Two like plates, front and rear, make the pelvis of a walking robot; 40 a year. Heights are above the floor, and x is from the middle. Between the plates stand two hip drives, 54 mm square, centred on x = ±93 from 821 to 898 mm. Their flanks have M3 threads at x = ±72 and ±114, every 10 mm from 831.5 to 881.5. Two batteries pass through both plates fore and aft: 114 x 60 mm, centred at 845, and 54 x 46 mm, centred at 909, each with 3 mm of cushioning round it. Removable covers close over the batteries' ends. Their M3 screws go into the plates: at x = ±72, at heights of 831.5, 841.5 and 871.5, for the larger battery, and at x = ±41, at 893 and 912, for the smaller. A deck that carries the upper body rests on top at 942, with M3 screws at x = ±33; from x = ±42 its sides bend down at 50° to about 926. A floor 6 mm thick closes the bottom between the plates, from 805 up, with M3 threads in its edges at x = 0 and ±50, at a height of 808. Carrying handles with M4 threads bolt on at x = ±98, at heights of 813 and 913. Standing on one leg, the pair carries 50 N m about the fore-aft direction.

The batteries take most of the middle, so the plate is a frame round two windows, 120 x 66 and 60 x 52 mm. That is a flat profile, which suits laser-cut 6061-T6. Threads and countersinks follow in a jig.

The thickness is 6 mm, because the deck's M3 screws go down into the top edge and need metal on both sides. Bending asks for less. Beside the smaller window the plate is at least 43 mm tall above the larger one, and half of 50 N m there gives 25,000 / (6 x 43² / 6) = 14 MPa. Across the middle only strips of 7, 5 and 7 mm remain, but the outer two stand 130 mm apart and work as a couple, with about 190 N in each.

Screws under the covers' flanges are countersunk, so the covers lie flat. The top corners slope down from the deck to 921 mm, because the deck's bent sides need the room there and nothing needs the metal.

The model, in OpenSCAD:

```openscad
// Pelvis plate.

$fn = 96;
eps = 0.01;

BOTH = [1, -1];

M3 = 3;
M3_PITCH = 0.5;
M3_HOLE = 3.4;
M4 = 4;
M4_HOLE = 4.5;
SUNK_HEAD = 2.24;  // head of ISO 10642, in thread diameters

ANKLE_HEIGHT = 114.5;
SHIN = 300;
THIGH = 300;
HIP_DROP = 75;
LEG_OUT = 93;
HIP_YAW_HEIGHT = ANKLE_HEIGHT + SHIN + THIGH + HIP_DROP;

BIG_SIDE = 54;  // the square of the case
BIG_HALF = BIG_SIDE / 2;
BIG_NOSE = 32;  // the horn's face to the case
BIG_ROW = 21;   // flank holes, from the axis

PELVIS_FOOT = 805;
PELVIS_SHOULDER = 921;
PELVIS_TOP = 942;
PELVIS_PLATE = 6;
PELVIS_FACE = BIG_HALF + PELVIS_PLATE;
DECK = 3;
DECK_HALF = 39;
SERVO_BAY = [120, 812, 878];    // width, foot, top
COMPUTER_BAY = [60, 883, 935];
HANDLE_OUT = 98;
HANDLE_ENDS = [813, 913];
HIP_YAW_ROWS = [for (s = [10, 20, 50, 60]) HIP_YAW_HEIGHT + BIG_NOSE + s];
OUTER_ROW = LEG_OUT + BIG_ROW;
INNER_ROW = LEG_OUT - BIG_ROW;

// Points in the plate's face: x, height
PELVIS_SERVO_SCREWS = [for (i = BOTH) each [
    for (z = HIP_YAW_ROWS) [i * OUTER_ROW, z],
    [i * INNER_ROW, HIP_YAW_ROWS[3]]
]];
PELVIS_INNER_SCREWS = [for (i = BOTH, s = [30, 40]) [i * INNER_ROW, HIP_YAW_HEIGHT + BIG_NOSE + s]];  // under the covers' ears
SERVO_COVER_SCREWS = [for (i = BOTH, k = [0:2]) [i * INNER_ROW, HIP_YAW_ROWS[k]]];
COMPUTER_COVER_SCREWS = [for (i = BOTH, z = [893, 912]) [i * 41, z]];
HANDLE_SCREWS = [for (i = BOTH, z = HANDLE_ENDS) [i * HANDLE_OUT, z]];
PELVIS_FLOOR_SCREWS = [for (x = [-50, 0, 50]) [x, PELVIS_FOOT + 3]];
DECK_SCREW_LENGTH = 8;
DECK_SCREWS = [for (i = BOTH) [i * 33, -(BIG_HALF + PELVIS_PLATE / 2), PELVIS_TOP]];

edge = LEG_OUT + BIG_HALF;
corner = 3;

module outline() {
    // rounds the inner corners at the shoulders
    offset(r = -corner) offset(delta = corner) {
        offset(r = corner) offset(delta = -corner)
            translate([-edge, PELVIS_FOOT])
                square([2 * edge, PELVIS_SHOULDER - PELVIS_FOOT]);
        polygon([
            [DECK_HALF + 16, PELVIS_SHOULDER - 5],
            [DECK_HALF + 16, PELVIS_SHOULDER],
            [DECK_HALF - 1, PELVIS_TOP],
            [-(DECK_HALF - 1), PELVIS_TOP],
            [-(DECK_HALF + 16), PELVIS_SHOULDER],
            [-(DECK_HALF + 16), PELVIS_SHOULDER - 5]
        ]);
    }
}

module bay(size, radius = 2) {
    offset(r = radius) offset(delta = -radius)
        translate([-size[0] / 2, size[1]])
            square([size[0], size[2] - size[1]]);
}

module holes(points, d) {
    for (p = points) translate(p) circle(d = d);
}

// A countersink that opens upward at z = 0
module countersink(d, hole) {
    depth = (SUNK_HEAD * d - hole) / 2;
    translate([0, 0, -depth - eps])
        cylinder(h = depth + 2 * eps, r1 = hole / 2 - eps, r2 = SUNK_HEAD * d / 2 + eps);
}

// The thread, and below it two pitches of tap drill
module tapped_hole(d, pitch, depth) {
    translate([0, 0, -depth]) cylinder(h = depth + eps, d = d);
    translate([0, 0, -depth - 2 * pitch]) cylinder(h = depth + 2 * pitch, d = d - pitch);
}

difference() {
    rotate([90, 0, 0]) difference() {
        translate([0, 0, BIG_HALF]) linear_extrude(PELVIS_PLATE) difference() {
            outline();
            bay(SERVO_BAY);
            bay(COMPUTER_BAY);
            holes(PELVIS_SERVO_SCREWS, M3_HOLE);
            holes(PELVIS_INNER_SCREWS, M3_HOLE);
            holes(HANDLE_SCREWS, M4_HOLE);
            holes(PELVIS_FLOOR_SCREWS, M3_HOLE);
            holes(SERVO_COVER_SCREWS, M3);
            holes(COMPUTER_COVER_SCREWS, M3);
        }
        for (p = PELVIS_INNER_SCREWS)
            translate([p[0], p[1], PELVIS_FACE]) countersink(M3, M3_HOLE);
        for (p = HANDLE_SCREWS)
            translate([p[0], p[1], BIG_HALF]) mirror([0, 0, 1]) countersink(M4, M4_HOLE);
    }
    // two pitches deeper than the screws reach
    for (p = DECK_SCREWS)
        translate(p) tapped_hole(M3, M3_PITCH, DECK_SCREW_LENGTH - DECK + 2 * M3_PITCH);
}
```
